- One of the two driven arms that raise a crawler's camera, swinging from 2 to 51 degrees above level.
- Datum: the lift shaft's axis; x along the arm, z above it, y outwards from the crawler's middle.
- Shaft end: 11 mm square standing on its corner, 14 mm over the corners, y = 50 to 68. No play is allowed. A seal cap reaches y = 42.
- Camera carrier: pivot at x = 330, its side at y = 35. Flanged bush: 12 mm outside, 9 long, 18 mm flange.
- Gas strut: 20 mm in diameter, in the plane y = 58, pushing 60 N on an M6 stud at x = 130, z = 7.
- A second arm moves outside y = 69. Its 14 mm pivot pin, fixed to the body, stands at x = 39, z = -17 when this arm is level.
- Torque: 23.5 N m at peak.
- Wet and gritty. 200 a year.

The neighbours force a crank. The shaft's square lies at y = 50 to 68, but further out the strut needs that lane. So the arm starts 18 mm thick and moves inwards between x = 36 and 84 to an 8 mm blade at y = 39 to 47, which leaves the strut 1 mm.

The blade is 29 mm high at x = 84. At peak torque, and with the strut pushing square to the arm, the carrier's pivot bears 95 N. The moment at x = 84 is then 20.6 N m and the stress 18 MPa, so 6061 milled from bar is ample.

Play at the root would show as a bobbing picture. The square is broached, and a 2 mm slit with an M5 screw across it clamps it. Because the square stands on its corner, the slit runs through corners and leaves the flats whole. At peak torque they bear 52 MPa at their ends.

A round notch under the root clears the other arm's pin when folded. The outer edges have 1 mm chamfers for the hands that will grab it.

CAD program (FreeCAD, mm):

```python
"""Upper arm left."""

import math
import FreeCAD as App
import Part
from FreeCAD import Vector

CLEAR = {2: 2.4, 2.5: 2.9, 3: 3.4, 4: 4.5, 5: 5.5, 6: 6.6, 8: 9}  # ISO 273 medium
CAP_HEAD = {2: 3.8, 2.5: 4.5, 3: 5.5, 4: 7, 5: 8.5, 6: 10, 8: 13}  # ISO 4762
ARM_L = 330
SQUARE = 11
UPPER_Y = (39, 47)
ROOT_Y = (50, 68)
CRANK = (36, 84)
STRUT_PIN = (130, 7)
ROOT_END = -24
ROOT_HALF = 15
CLAMP_SCREW_X = -14
SLIT = 2
SLIT_END = 12
UPPER_R = 13
ARM_EDGE = 1
BUSH = (10, 12, 9, 18)  # bore, outside, length, flange
X, Y, Z = Vector(1, 0, 0), Vector(0, 1, 0), Vector(0, 0, 1)


def path(points, radius, rounded):
    """Edges from point to point, with the corners of these numbers rounded."""
    edges, start = [], points[0]
    for i in range(1, len(points)):
        p = points[i]
        if i in rounded:
            a = (points[i - 1] - p).normalize()
            b = (points[i + 1] - p).normalize()
            half = a.getAngle(b) / 2
            first = p + a * (radius / math.tan(half))
            last = p + b * (radius / math.tan(half))
            middle = p + (a + b).normalize() * (radius / math.sin(half) - radius)
            edges.append(Part.LineSegment(start, first).toShape())
            edges.append(Part.Arc(first, middle, last).toShape())
            start = last
        else:
            edges.append(Part.LineSegment(start, p).toShape())
            start = p
    return edges


def polar(r, degrees):
    return r * math.cos(math.radians(degrees)), r * math.sin(math.radians(degrees))


def on_eye(x, z):
    """Where a straight edge from (x, z) runs into the upper arm's round end."""
    dx, dz = polar(UPPER_R, math.degrees(math.atan2(z, x - ARM_L) - math.copysign(math.acos(UPPER_R / math.hypot(x - ARM_L, z)), z)))
    return ARM_L + dx, dz


def upper_arm_blank():
    """The left arm before its holes are drilled, its root is broached and slit, and its edges are chamfered."""
    (c0, c1), h = CRANK, ROOT_HALF
    y0, width = UPPER_Y[0], ROOT_Y[1] - UPPER_Y[0]
    side = [on_eye(c1, 22), (c1, 22), (c0, h + 1), (ROOT_END + 5, h), (ROOT_END, h - 5), (ROOT_END, 5 - h), (ROOT_END + 5, -h), (30, -h), (60, -9), (c1, -7), on_eye(c1, -7)]
    plan = [(ROOT_END, ROOT_Y[0]), (c0, ROOT_Y[0]), (c1, UPPER_Y[0]), (ARM_L + 20, UPPER_Y[0]), (ARM_L + 20, UPPER_Y[1]), (c1, UPPER_Y[1]), (c0, ROOT_Y[1]), (ROOT_END, ROOT_Y[1])]

    side = [Vector(x, y0, z) for x, z in side]
    edges = path(side, 20, (1, 2, 8, 9))
    edges.append(Part.Arc(side[-1], Vector(ARM_L + UPPER_R, y0, 0), side[0]).toShape())
    arm = Part.Face(Part.Wire(edges)).extrude(Y * width)
    arm = arm.cut(Part.makeCylinder(16, width, Vector(42, y0, -22), Y))  # the notch clears the lower pin

    plan = [Vector(x, y, -30) for x, y in [*plan, plan[0]]]
    crank = Part.Face(Part.Wire(path(plan, 20, (1, 2, 5, 6)))).extrude(Z * 60)
    return arm.common(crank).removeSplitter()


def outer_edges(arm):
    """The edges round the left arm's cranked outer side."""
    edges = []
    for f in arm.Faces:
        u0, u1, v0, v1 = f.ParameterRange
        if f.normalAt((u0 + u1) / 2, (v0 + v1) / 2).y > 0.5:
            edges += f.OuterWire.Edges
    return [e for e in edges if sum(e.isSame(other) for other in edges) == 1]


def make_upper_arm_left():
    h, clamp_y = ROOT_HALF, sum(ROOT_Y) / 2
    root_w = ROOT_Y[1] - ROOT_Y[0]
    upper_w = UPPER_Y[1] - UPPER_Y[0]
    arm = upper_arm_blank()
    arm = arm.makeChamfer(ARM_EDGE, outer_edges(arm))

    # clamp screw: clearance and head above the slit, thread below it
    head_d = math.ceil(2 * CAP_HEAD[5] + 0.5) / 2
    arm = arm.cut(Part.makeCylinder(CLEAR[5] / 2, h + 1, Vector(CLAMP_SCREW_X, clamp_y, 0)))
    arm = arm.cut(Part.makeCylinder(head_d / 2, 6, Vector(CLAMP_SCREW_X, clamp_y, h + 1 - 6)))
    arm = arm.cut(Part.makeCylinder(5 / 2, h, Vector(CLAMP_SCREW_X, clamp_y, -h)))

    # strut pin and bush
    arm = arm.cut(Part.makeCylinder(6 / 2, upper_w, Vector(STRUT_PIN[0], UPPER_Y[0], STRUT_PIN[1]), Y))
    arm = arm.cut(Part.makeCylinder(BUSH[1] / 2, upper_w, Vector(ARM_L, UPPER_Y[0], 0), Y))

    # a square that stands on its corner
    square = Part.makeBox(SQUARE, root_w, SQUARE, Vector(-SQUARE / 2, ROOT_Y[0], -SQUARE / 2))
    along = [e for e in square.Edges if e.BoundBox.YLength > root_w / 2]
    square = square.makeFillet(1, along).rotated(Vector(0, 0, 0), Y, 45)
    arm = arm.cut(square)

    slit = Part.makeBox(SLIT_END - ROOT_END, root_w, SLIT, Vector(ROOT_END, ROOT_Y[0], -SLIT / 2))
    return arm.cut(slit)


result = make_upper_arm_left()
Part.show(result)
```
